This piece carries both folding front arms of a 0.82 kg quadcopter and ties them to a thin moulded hull. One per aircraft, 300 a year.

Datum: midway between the two vertical hinge axes, at the height of the hull's bosses; y rearward, mm.

- Hinge axes: x ±37, y 0. The arms' eyes, 17.4 across, turn with their undersides at z 12.5.
- Each hinge has two bushes, 10 outside with 14 flanges, in a 12 long seat from z 11.5 down. Below them, to z -17, are a spring and a 14 wide cam that slides on two lugs, 3 wide and out to radius 9. The lugs' line lies 146° round from the open arm.
- Arm roots are 14 wide. They stop 28° forward of straight out, and after folding 112° back.
- Load: 28 N at 103 from either axis, upward or in the opening direction.
- M2 screws from below at (±39.5, -20.4) and (±31.5, 15.6); the front pair runs on into the upper shell.
- Hull walls: inner faces at x ±45 as far back as y 6, then drawing in to ±29.5 at y 28; up to z 6.5.
- The upper shell stands on the hull. Its side openings for the arm roots run from about y -15 to 28, and up to z 27.
- A radio receiver, 21 x 13, is taped on, facing forward.

Both arms lift together, so their rolling moments oppose each other. I join the two barrels by one beam and let it carry them: 28 N x 91 mm = 2.5 N m. The beam is 17.5 mm high and 7.9 thick, with two round holes and a pocket to save mass. The stress at the pocket is about 8 MPa. What pitches the bridge, 2 x 28 N x 48 mm = 2.7 N m, goes into the screws, 36 mm apart. With the lift itself, the front pair holds 56 N x 64 / 36 = 100 N.

Barrels with keyways, stops and hollow shoulders in one piece suit powder printing in PA12. The bush seats are then reamed.

The barrels are 18.4 mm across, with ribs where the keyways would break through. A buttress meets the open arm out to about 14 mm from the pin, where a hard opening presses with some 200 N. A fence stops the folded arm. The front ears have plain holes, so that their screws reach the shell; the rear ones take inserts. The receiver goes on the beam's flat front.

The model, in CadQuery:

```python
"""Front bridge. Both front barrels with their shoulders and stops, on one arched beam that balances the arms' moments.
The brief's datum lies at (0, -41.6, 38) in this program; the axes point the same way."""

import math
import cadquery as cq

SIDES = (1, -1)
FRONT_ROTOR = (128, -90, 59)
WALL = 1.5  # of the two mouldings
SHUT_OFF = math.tan(math.radians(3))  # of the notches and windows in which core and cavity shut on each other
PLAY = 0.3  # at each side of a printed piece that slides or drops in
NOSE = -133
TAIL = 71
SEAM = 44.5
WIDE, WAIST = 46.5, 31
SHOULDER_END, WAIST_START = -35, -13
DECK = 84.5
PIN_HEAD_H = 2
PIN_SEAT = 12
EYE_H = PIN_SEAT + PIN_HEAD_H
BUSH_D = 10
BUSH_FLANGE_D = 14
BUSH_FLANGE = 1
BARREL_D, BARREL_L, SKIRT_BORE = 18.4, 12, 14.6
BARREL_END = -BUSH_FLANGE - BARREL_L
FRONT_HINGE_X, FRONT_SWEEP, FRONT_EYE, FRONT_FOLD = 37, -28, 50.5, 112
CAM_FLOOR = 2
SLIDER_FLOOR = 1.8
KEY_R, KEY_W, KEY_PLAY = 9, 3, 0.2  # the sliding cam's lugs
CAM_LEAD = 0.05  # mm a degree: 27 degrees of slope at the mean radius, far from locking even when dry
CAM_DRAW, PRELOAD = 36, 6  # degrees over which the cams draw an arm to its stop, and by which the stop holds them short of their valleys
CAM_RAMP = CAM_DRAW + PRELOAD
LOBE_H, CAM_LIFT = CAM_LEAD * CAM_RAMP, CAM_LEAD * PRELOAD
CLIP_T = 0.9
CLIP_SEAT = -30.6
CAM_FACE = CLIP_SEAT + CLIP_T + CAM_FLOOR
SLIDER_FACE = CAM_FACE + LOBE_H + CAM_LIFT
SKIRT_END = CLIP_SEAT + CLIP_T + 0.5
SPRING_FOOT = SLIDER_FACE + SLIDER_FLOOR
FRONT_L = (FRONT_ROTOR[0] - FRONT_HINGE_X) / math.cos(math.radians(FRONT_SWEEP))
FRONT_HINGE_Y = FRONT_ROTOR[1] - FRONT_L * math.sin(math.radians(FRONT_SWEEP))
POCKET = [(27.7, -51), (33, -57), (50, -57), (50, -12), (31.6, -12), (27.7, -24)]  # the room in which a front arm's root swings
SHOULDER_TOP, POCKET_TOP = FRONT_EYE - BUSH_FLANGE, FRONT_EYE + EYE_H + 0.6
BEAM_Y, BEAM_TOP, EAR_Z, EAR_SCREW = (-50.5, -42.6), 62, 38, (31.5, -26)  # the front bridge
EYE_D = 17.4
ROOT_HALF = 7
FRONT_UNDER = 51.5
NOSE_SCREWS = [(39.5, -88), (39.5, -62)]
M2_CLEAR = 2.4
M2_INSERT = 3


def block(x, y, z):
    """A box between two values on each axis."""
    (x0, x1), (y0, y1), (z0, z1) = sorted(x), sorted(y), sorted(z)
    return cq.Workplane(origin=(x0, y0, z0)).box(x1 - x0, y1 - y0, z1 - z0, centered=False)


def peg(d, start, end):
    """A cylinder along z."""
    return cq.Workplane(origin=(0, 0, start)).circle(d / 2).extrude(end - start)


def prism(points, z, radius=0):
    """An outline in plan between two heights, its corners rounded."""
    outline = cq.Sketch().polygon([*points, points[0]])
    if radius:
        outline = outline.vertices().fillet(radius)
    return cq.Workplane(origin=(0, 0, z[0])).placeSketch(outline).extrude(z[1] - z[0])


def placed(part, where):
    """A part moved into a frame."""
    return cq.Workplane(obj=part.val().moved(where))


def inset(points, by):
    """An anticlockwise outline with each side moved inward."""
    moved = []
    for a, b, c in zip(points[-1:] + points[:-1], points, points[1:] + points[:1]):
        a, b, c = cq.Vector(*a), cq.Vector(*b), cq.Vector(*c)
        u, v = (b - a).normalized(), (c - b).normalized()
        moved.append(b + cq.Vector(-u.y - v.y, u.x + v.x) * (by / (1 + u.dot(v))))
    return [(p.x, p.y) for p in moved]


def both(half):
    """A whole outline from its right half."""
    return half + [(-x, y) for x, y in reversed(half) if x]


def handed(points, side):
    return [(side * x, y) for x, y in points]


def rib(x, y, tip, root, taper):
    """A rectangle that has its size at the tip, and grows by the taper toward the root."""
    width, depth = abs(x[1] - x[0]), abs(y[1] - y[0])
    growth = 2 * abs(root - tip) * taper
    return (
        cq.Workplane(origin=(sum(x) / 2, sum(y) / 2, tip))
        .rect(width, depth)
        .workplane(offset=root - tip)
        .rect(width + growth, depth + growth)
        .loft(ruled=True)
    )


# the hull's outline at the seam
HULL = both([(44.4, NOSE), (WIDE, -100), (WIDE, SHOULDER_END), (WAIST, WAIST_START), (WAIST, TAIL)])


def front_frame(side):
    """A front arm's own frame: x along the arm, z as in the product."""
    return cq.Location((side * FRONT_HINGE_X, FRONT_HINGE_Y, 0), (0, 0, 1), 90 + side * (FRONT_SWEEP - 90))


SLIDERS = [front_frame(s) * cq.Location((0, 0, FRONT_EYE), (0, 0, 1), 90 + s * FRONT_FOLD / 2) for s in SIDES]  # x along the sliding cam's lugs and lobes


def seat(d, start, end, lead=0.3):
    """The tool for a hole along z, with a lead-in at its start."""
    way = math.copysign(lead, end - start)
    profile = [(0, start), (d / 2 + lead, start), (d / 2, start + way), (d / 2, end), (0, end)]
    return cq.Workplane("XZ").polyline(profile).close().revolve(360, (0, 0, 0), (0, 1, 0))


def keyways():
    """The keyways in which the sliding cams' lugs run."""
    half = KEY_W / 2 + KEY_PLAY
    keyway = both([(half + 0.5, SKIRT_END - 1), (half + 0.5, SKIRT_END), (half, SKIRT_END + 1), (half, SPRING_FOOT + LOBE_H + 1)])
    return cq.Workplane("YZ", origin=(-KEY_R - PLAY, 0, 0)).polyline(keyway).close().extrude(2 * (KEY_R + PLAY))


def shoulder(side):
    """The hollow deck under a front arm's root."""
    room = prism(inset(HULL, WALL + 0.4), (SEAM - 2, SHOULDER_TOP - 2)).intersect(
        prism(handed(inset(POCKET, WALL + 0.2), side), (0, DECK))
    )
    deck = prism(inset(HULL, 0.2), (SEAM + 0.1, SHOULDER_TOP), radius=2).intersect(
        prism(handed(inset(POCKET, 0.2), side), (0, DECK))
    )
    return deck.cut(room)


def front_stops(side):
    """A buttress that the open arm meets, tied to the beam, and a fence that the folded arm meets just before its motor pad meets the flank."""
    buttress = block((-12, 16), (-side * ROOT_HALF, -side * 25), (SEAM + 0.1, BEAM_TOP)).cut(peg(EYE_D + 1.2, SHOULDER_TOP, DECK))
    fence = block((10, 20), (side * ROOT_HALF, side * (ROOT_HALF + 5)), (SEAM + 0.1, FRONT_UNDER + 7))
    folded = front_frame(side) * cq.Location((0, 0, 0), (0, 0, 1), side * FRONT_FOLD)
    return (
        placed(buttress, front_frame(side))
        .union(placed(fence, folded))
        .intersect(prism(inset(HULL, 0.2), (SEAM, DECK), radius=2))
        .intersect(prism(handed(inset(POCKET, 0.2), side), (0, DECK)))
        .cut(rib((side * (WIDE - WALL - 0.2), side * 50), (NOSE, POCKET[1][1]), SEAM, DECK, SHUT_OFF))  # clears the slanted edge of the shell's notch
    )


def oblong(start, end, half):
    return [(start, -half), (end, -half), (end, half), (start, half)]


inner, foot, (ear_x, ear_y) = POCKET[0][0], FRONT_EYE + BARREL_END, NOSE_SCREWS[1]
arch = [(15, SEAM), (inner - 1, foot - 1), (inner + 3, foot - 1), (inner + 3, SHOULDER_TOP), (inner, SHOULDER_TOP), (inner, BEAM_TOP)]
bridge = (
    cq.Workplane("XZ", origin=(0, BEAM_Y[1], 0))
    .polyline(both(arch))
    .close()
    .pushPoints([(x, (SEAM + BEAM_TOP) / 2) for x in (-16.5, 16.5)])
    .circle(4)  # lightening holes
    .extrude(BEAM_Y[1] - BEAM_Y[0])
    .cut(block((-10.5, 10.5), (BEAM_Y[0] + 2, BEAM_Y[1]), (SEAM + 3, BEAM_TOP - 3)))  # and a pocket between them
)

for slider in SLIDERS:
    bridge = bridge.union(placed(peg(BARREL_D, SKIRT_END, SEAM + 0.1 - FRONT_EYE), slider))
    ribs = prism(oblong(-KEY_R - 1.7, KEY_R + 1.7, KEY_W / 2 + 1.9), (SKIRT_END, BARREL_END - 2), radius=1)
    bridge = bridge.union(placed(ribs, slider))  # ribs that close the keyways

for side in SIDES:
    nose_ear = [(ear_x - 3.2, ear_y - 3.2), (ear_x + 3.2, ear_y - 3.2), (ear_x + 4, -46), (ear_x - 7, -46)]
    rear_ear = [(29, -41), (39, -36), (EAR_SCREW[0] + 3.4, EAR_SCREW[1] + 3.2), (EAR_SCREW[0] - 3.4, EAR_SCREW[1] + 3.2)]
    screen = [(inner - 1.2, BEAM_Y[1]), (inner - 1.2, -51.5), (32.5, -58), (44, -58), (44, -56.7), (33, -56.7), (inner + 0.3, -50.8), (inner + 0.3, BEAM_Y[1])]
    bridge = (
        bridge
        .cut(block((side * FRONT_HINGE_X, side * 50), (FRONT_HINGE_Y - 3.8, FRONT_HINGE_Y + 3.8), (0, FRONT_EYE + BARREL_END)))  # the skirt is open toward the hull's wall
        .cut(block((side * (WIDE - WALL - 0.8), side * 50), (NOSE, TAIL), (0, DECK)))
        .union(prism(handed(nose_ear, side), (EAR_Z, SEAM), radius=2))
        .union(prism(handed(rear_ear, side), (EAR_Z, SHOULDER_TOP - 1), radius=2))
        .union(shoulder(side))
        .union(placed(peg(BUSH_FLANGE_D + 2.4, SEAM - 1, SHOULDER_TOP), front_frame(side)))
        .union(front_stops(side))
        .union(prism(handed(screen, side), (SEAM + 0.1, POCKET_TOP)))  # shuts the pocket off from the nose
        .cut(block((side * (WIDE - WALL - 0.8), side * 50), (NOSE, TAIL), (0, SEAM + 0.1)))
    )

# the bushes' seats, the skirts' bores and the keyways
for slider in SLIDERS:
    bridge = (
        bridge
        .cut(placed(seat(BUSH_D, -BUSH_FLANGE, BARREL_END - 1), slider))
        .cut(placed(seat(SKIRT_BORE, SKIRT_END, BARREL_END), slider))
        .cut(placed(keyways(), slider))
    )

for side in SIDES:
    bridge = (
        bridge
        .cut(peg(M2_CLEAR, EAR_Z, SEAM).translate((side * ear_x, ear_y, 0)))
        .cut(seat(M2_INSERT, EAR_Z, EAR_Z + 5.5).translate((side * EAR_SCREW[0], EAR_SCREW[1], 0)))
    )

result = bridge
```
